- Covers the open middle of a drive wheel's hub, where six screw heads would collect dirt.
- Datum: the hub's outer face, on the wheel's axis.
- The hub's face is 106 mm across, with a central recess of 56 mm. Three M4 threads, 10 mm deep, lie on a 70 mm circle.
- The screw heads in the recess end 27 mm below the face.
- The vehicle's side is 10 mm outside the face, and nothing may pass it.
- The cap turns with the wheel at up to 100 rpm and may brush against crates or shoes.
- It comes off when the hub is removed.
- Quantity: 400 a year.

With 10 mm to the vehicle's side, a cap 8 mm thick stays 2 mm inside it. It is turned from a slice of 6061 bar. At 400 a year a moulding tool would not pay, and the metal stands knocks.

A spigot 55.8 mm across and 3 mm deep enters the 56 mm recess and centres the cap, so the screws only hold it. The disc is 96 mm across and stays inside the hub's edge. Its outer corner has a 5 mm radius, so it slides off whatever it brushes.

Three countersunk M4 screws sit flush on the 70 mm circle. Their countersinks end 3.5 mm before the rounded edge starts. Screws of 16 mm reach 8 mm into the hub's threads.

The model, in CadQuery:

```python
"""Hub cap."""

import math
import cadquery as cq


def ring(count, circle, start=0):
    """Even places on a bolt circle of that diameter."""
    return [(circle / 2 * math.cos(a), circle / 2 * math.sin(a)) for a in (math.radians(start + 360 * k / count) for k in range(count))]


CLEAR = {3: 3.4, 4: 4.5, 5: 5.5, 6: 6.6, 8: 9}
SINK = 2.24  # ISO 10642 head, in diameters
LEAD_IN = 0.5
CAP_D = 96
CAP_T = 8
CAP_SCREWS = ring(3, 70, 90)
HUB_CAVITY = 56
HUB_CAP = (
    cq.Workplane("XZ")
    .moveTo(0, -3)
    .lineTo(HUB_CAVITY / 2 - 0.1 - LEAD_IN, -3)
    .lineTo(HUB_CAVITY / 2 - 0.1, -3 + LEAD_IN)
    .lineTo(HUB_CAVITY / 2 - 0.1, 0)
    .lineTo(CAP_D / 2, 0)
    .lineTo(CAP_D / 2, CAP_T - 5)
    .tangentArcPoint((CAP_D / 2 - 5, CAP_T), relative=False)
    .lineTo(0, CAP_T)
    .close()
)

result = (
    HUB_CAP.revolve(360, (0, 0), (0, 1))
    .copyWorkplane(cq.Workplane("XY", origin=(0, 0, CAP_T)))
    .pushPoints(CAP_SCREWS)
    .cskHole(CLEAR[4], SINK * 4, 90)
)
```
